Across the nose of a sweeping robot hangs a bar that yields when it touches someone: it swings back 24 mm about an axis 205 mm above the floor. From floor and middle plane, it carries a rubber safety edge 644 mm long and 16 high, centred 55 up, with M4 screws at 100 and 268 mm either side and a 3 mm lead at 282; two 4 mm arms hold it at 294 either side, and two 22 mm springs press on its back at 240 either side, 46.5 up. Debris 30 mm thick must pass beneath it between the springs, the ends must close the nose's lower corners under side strips whose underside is 47 up, and a push in the middle reaches 135 N; 20 a year.

The push bends the bar between its arms: 135 × 588 / 4 = 20 N m. A flat strip would bow, so between the arms the bar is a channel, 22 mm deep, of 2 mm S355. In the middle, where the push lands, the stress is about 43 MPa, which leaves plenty for a harder knock.

The lower flange lies 25 mm above the floor, too low for the debris. Between the springs it steps up to 40 mm over a width of 440, with a relief at each end of the step. Near the springs the web stays at full height, so they have a face to press on.

Beyond the arms the web runs on and turns back into two ears. They end 43 mm up, 4 mm below the side strips at rest. The safety edge screws into clinch nuts. The bar is cut, bent, welded to its arms and powder coated.

The part in FreeCAD (millimetres):

```python
"""Bumper bar."""

import math
import FreeCAD as App
import Part
from FreeCAD import Vector

FORE = Vector(1, 0, 0)
SIDES = (-1, 1)  # right, left


def twin(*points):
    """The points on the right side, then the same on the left."""
    return [Vector(x, side * y, z) for side in SIDES for x, y, z in points]


CLINCH_HOLE = {3: 4.2, 4: 5.4, 5: 6.4, 6: 8.7}
SPACER_HEAD = 2
SHOULDER_L = 5
SIDE = 325
SKIRT_Z = 25
SKIN = 1.5
HARD_BEND = 3
INSIDE = SIDE - SKIN
LEAD_HOLE = 6
BAR_X, BAR_TOP, BAR_T, BAR_FLANGE, BAR_Y = 788, 68, 2, 22, INSIDE - 1.5  # front bumper bar
EAR_X = 733
EAR_TOP = 43
EAR_SLANT = 10
MOUTH_Y, MOUTH_Z = 224, 40  # its mouth between the springs, which takes debris of 36 across
EDGE_Z = 55
EDGE_LEAD_Y = 282
TUBE = 25
HALF = TUBE / 2
HANGER_Y = INSIDE - HALF
BUMPER_ARM_T = 4
BUMPER_ARM_Y = HANGER_Y - HALF - SPACER_HEAD - SHOULDER_L / 2
FRONT_EDGE_SCREWS = twin((BAR_X - BAR_T, 100, EDGE_Z), (BAR_X - BAR_T, 268, EDGE_Z))


def drill(shape, points, diameter, depth=6):
    """Drills along X, to the depth on both sides of each point."""
    return shape.cut([Part.makeCylinder(diameter / 2, 2 * depth, p - FORE * depth, FORE) for p in points])


def block(x, y, z):
    """A box between two limits on each axis."""
    return Part.makeBox(x[1] - x[0], y[1] - y[0], z[1] - z[0], Vector(x[0], y[0], z[0]))


def outline(corners):
    points = [Vector(x, y, 0) for x, y in corners]
    return Part.Face(Part.makePolygon(points + points[:1]))


def rounded(points, radius):
    """The edges of an open polyline with its square corners rounded."""
    edges, start = [], points[0]
    for before, p, after in zip(points, points[1:], points[2:]):
        a, b = (p - before).normalize(), (after - p).normalize()
        first, last = p - a * radius, p + b * radius
        middle = p + (b - a) * (radius * (1 - math.sqrt(0.5)))
        edges += [Part.LineSegment(start, first).toShape(), Part.Arc(first, middle, last).toShape()]
        start = last
    return edges + [Part.LineSegment(start, points[-1]).toShape()]


def folded(corners, thickness, radius):
    """The section of a folded sheet. The corners lie on one face, with the metal on their left.

    All bends are square and turn left; radius is the inside radius.
    """
    face = [Vector(x, y, 0) for x, y in corners]
    ways = [(b - a).normalize() for a, b in zip(face, face[1:])]
    lefts = [Vector(-w.y, w.x, 0) * thickness for w in ways]
    back = [face[0] + lefts[0]]
    back += [p + a + b for p, a, b in zip(face[1:], lefts, lefts[1:])]
    back += [face[-1] + lefts[-1]]
    edges = rounded(face, radius + thickness)
    edges.append(Part.LineSegment(face[-1], back[-1]).toShape())
    edges += rounded(back[::-1], radius)
    edges.append(Part.LineSegment(back[0], face[0]).toShape())
    return Part.Face(Part.Wire(edges))


def along_y(section, start, end):
    """Extrudes a section drawn in (X, Z)."""
    upright = section.rotated(Vector(0, 0, 0), Vector(1, 0, 0), 90)
    return upright.translated(Vector(0, end, 0)).extrude(Vector(0, start - end, 0))


def along_z(section, start, end):
    return section.translated(Vector(0, 0, start)).extrude(Vector(0, 0, end - start))


heel, reach, fold = EAR_X - EAR_SLANT, BUMPER_ARM_Y - BUMPER_ARM_T / 2, BAR_T + HARD_BEND
bar = along_z(folded([(heel, -BAR_Y), (BAR_X, -BAR_Y), (BAR_X, BAR_Y), (heel, BAR_Y)], BAR_T, HARD_BEND), SKIRT_Z, EAR_TOP)
bar = bar.cut(along_y(outline([(heel, SKIRT_Z), (EAR_X, EAR_TOP), (heel, EAR_TOP)]), -BAR_Y, BAR_Y))
bar = bar.fuse(block((BAR_X - BAR_T, BAR_X), (fold + BAR_T - BAR_Y, BAR_Y - BAR_T - fold), (EAR_TOP, BAR_TOP - fold))).removeSplitter()
# Between the arms two flanges make it a channel
bar = bar.cut(block((BAR_X - BAR_T, BAR_X), (-reach - BUMPER_ARM_T, reach + BUMPER_ARM_T), (SKIRT_Z, SKIRT_Z + fold + 1)))
channel = folded([(BAR_X - BAR_FLANGE, SKIRT_Z), (BAR_X, SKIRT_Z), (BAR_X, BAR_TOP), (BAR_X - BAR_FLANGE, BAR_TOP)], BAR_T, HARD_BEND)
bar = bar.fuse(along_y(channel, -reach, reach)).removeSplitter()
# Ahead of the broom the lower flange steps up, with a relief at each end
bar = bar.cut(block((BAR_X - BAR_FLANGE, BAR_X), (-MOUTH_Y, MOUTH_Y), (SKIRT_Z, MOUTH_Z + fold + 1)))
step = folded([(BAR_X - BAR_FLANGE, MOUTH_Z), (BAR_X, MOUTH_Z), (BAR_X, EDGE_Z)], BAR_T, HARD_BEND)
bar = bar.fuse(along_y(step, 2 * BAR_T - MOUTH_Y, MOUTH_Y - 2 * BAR_T)).removeSplitter()
bar = drill(bar, FRONT_EDGE_SCREWS, CLINCH_HOLE[4])
bar = drill(bar, twin((BAR_X, EDGE_LEAD_Y, EDGE_Z)), LEAD_HOLE - 1)

result = bar.removeSplitter()
Part.show(result)
```
